The chute of a chipper carries chips from the housing up to a swinging deflector. This part forms its roof and sides; a separate floor sheet closes it below.

Datum: the roof's outer face where it meets the chute's own flange. Lengths run up the chute, depths square to the roof.
- The flange's face leans 17 degrees from square, its lower edge further back. Its opening is 97 mm wide and 60.5 mm high, starting 1.5 mm below the datum.
- Floor sheet: from 61 mm deep at the flange to 41 mm at the outlet, with 8 mm tabs 100 and 595 mm from its lower end.
- Deflector: cheeks 101 mm apart inside, turning on M6 screws at 751 mm, 14 deep. M6 clamping screws enter each side 25 mm before that. Its downward swing must end where it points 60 degrees below the chute's line.

Wet chips, 60 Hz vibration, 2,000 a year.

Roof and sides are one piece, so welds are needed only at the floor and the flange. The channel is 1.5 mm DC01, laser cut and folded twice with 3 mm inside radii, then welded to floor and flange and powder coated.

It is 100 mm wide outside, so its 97 mm inside matches the flange's opening, and the deflector's cheeks pass with 0.5 mm on each side. The sides' lower ends are cut at 17 degrees from square and stand flat on the flange. For that, each side's cut starts 1.4 mm behind the roof's end where the bend ends, 4.5 mm deep. Started level with the roof's end, it would lean 18.3 degrees and touch only at the lower corner, and the gap would grow to 1.3 mm under the bend, almost the sheet's thickness. The blank's edge stays square down to 2 mm deep and slopes back across the rest of the bend; a straight slope across the whole bend would foul the flange by 0.3 mm. The gap outside, where the weld runs, stays within 0.6 mm. Notches 8.3 mm wide in the sides' lower edges take the floor's tabs and hold it in place for welding.

At the top, 6.6 mm holes take the pivot screws. Sheet this thin holds no useful M6 thread, so 8.7 mm holes take clinch nuts for the clamping screws. Each side runs on into a nose 30 mm past the pivot. The deflector meets it at 60 degrees below the chute's line, so no separate stop is needed.

The part in FreeCAD (millimetres):

```python
"""Chute."""

from math import atan, cos, degrees, radians, sin, sqrt, tan
import FreeCAD as App
import Part
from FreeCAD import Vector

SHEET = 1.5
SHEET_R = 3  # inside radius of a bend in sheet
M6_CLEAR = 6.6
WELD_GAP = 0.3
OUTLET_ANGLE = 30
CHUTE_ANGLE = 47
CHUTE_W = 100
CHUTE_L = 751
CHUTE_DEEP = 61
CHUTE_TIP = 41
TAB_W, TABS = 8, (100, 595)  # the floor's tabs lie in notches of the sides
PIVOT_DROP, CLAMP_R, CLINCH_HOLE = 14, 25, 8.7
HOOD_ANGLE = 12
HOOD_PLAY = 0.5
HOOD_SWING = (-15, 25)
BEND = SHEET_R + SHEET
CHUTE_LEAN = CHUTE_ANGLE - OUTLET_ANGLE
CHUTE_HEEL = -CHUTE_DEEP * tan(radians(CHUTE_LEAN))
BEND_HEEL = -BEND * tan(radians(CHUTE_LEAN))  # where each bend ends on the flange
SQUARE_TO = 2  # depth from which the bends' ends slope back to there
CHUTE_TAPER = degrees(atan((CHUTE_DEEP - CHUTE_TIP) / (CHUTE_L - CHUTE_HEEL)))
CHUTE_FLOOR = App.Placement(
    Vector(CHUTE_HEEL, 0, -CHUTE_DEEP), App.Rotation(Vector(0, 1, 0), -CHUTE_TAPER)
)  # in the chute


def prism(points, y, width):
    """Extrude an outline of (x, z) points from y along +Y."""
    corners = [Vector(x, y, z) for x, z in points]
    outline = Part.makePolygon(corners + corners[:1])
    return Part.Face(outline).extrude(Vector(0, width, 0))


half = CHUTE_W / 2 - BEND
last = radians(90 + HOOD_ANGLE - CHUTE_ANGLE - HOOD_SWING[1])
reach = PIVOT_DROP - SHEET_R + sqrt(SHEET_R**2 - (SHEET_R - HOOD_PLAY) ** 2)
nose = (reach + (CHUTE_TIP - PIVOT_DROP) * sin(last)) / cos(last)  # stops the deflector

# what the lower end loses: the roof ends square, the bends slope back to the sides
lower_end = prism(
    [
        (0, SHEET),
        (0, -SQUARE_TO),
        (2 * BEND_HEEL, SQUARE_TO - 2 * BEND),  # as far again past the bend's end
        (2 * CHUTE_HEEL, SQUARE_TO - 2 * BEND),
        (2 * CHUTE_HEEL, SHEET),
    ],
    -CHUTE_W,
    2 * CHUTE_W,
)

# top with the bends along both edges
outer, inner = BEND * sqrt(0.5), SHEET_R * sqrt(0.5)
p = [
    Vector(CHUTE_HEEL, y, z)
    for y, z in (
        (-half - BEND, -BEND),
        (-half - outer, outer - BEND),
        (-half, 0),
        (half, 0),
        (half + outer, outer - BEND),
        (half + BEND, -BEND),
        (half + SHEET_R, -BEND),
        (half + inner, inner - BEND),
        (half, -SHEET),
        (-half, -SHEET),
        (-half - inner, inner - BEND),
        (-half - SHEET_R, -BEND),
    )
]
profile = Part.Wire([
    Part.Arc(p[0], p[1], p[2]).toShape(),
    Part.LineSegment(p[2], p[3]).toShape(),
    Part.Arc(p[3], p[4], p[5]).toShape(),
    Part.LineSegment(p[5], p[6]).toShape(),
    Part.Arc(p[6], p[7], p[8]).toShape(),
    Part.LineSegment(p[8], p[9]).toShape(),
    Part.Arc(p[9], p[10], p[11]).toShape(),
    Part.LineSegment(p[11], p[0]).toShape(),
])
top = Part.Face(profile).extrude(Vector(CHUTE_L + 2 - CHUTE_HEEL, 0, 0)).cut(lower_end)

notches = []
for x in TABS:
    notch = Part.makeBox(
        TAB_W + WELD_GAP,
        2 * CHUTE_W,
        2 * SHEET,
        Vector(x - (TAB_W + WELD_GAP) / 2, -CHUTE_W, -SHEET),
    )
    notch.Placement = CHUTE_FLOOR * notch.Placement
    notches.append(notch)

side = prism(
    [
        (BEND_HEEL, -BEND),
        (CHUTE_HEEL, -CHUTE_DEEP),
        (CHUTE_L + nose, -CHUTE_TIP),
        (CHUTE_L + 11, 2 - PIVOT_DROP),
        (CHUTE_L + 2, -BEND),
    ],
    -CHUTE_W / 2,
    SHEET,
)
holes = [
    Part.makeCylinder(d / 2, 3 * SHEET, Vector(x, -CHUTE_W / 2 - SHEET, -PIVOT_DROP), Vector(0, 1, 0))
    for x, d in ((CHUTE_L, M6_CLEAR), (CHUTE_L - CLAMP_R, CLINCH_HOLE))
]
side = side.cut(holes + notches)

result = top.fuse([side, side.mirror(Vector(0, 0, 0), Vector(0, 1, 0))]).removeSplitter()
Part.show(result)
```
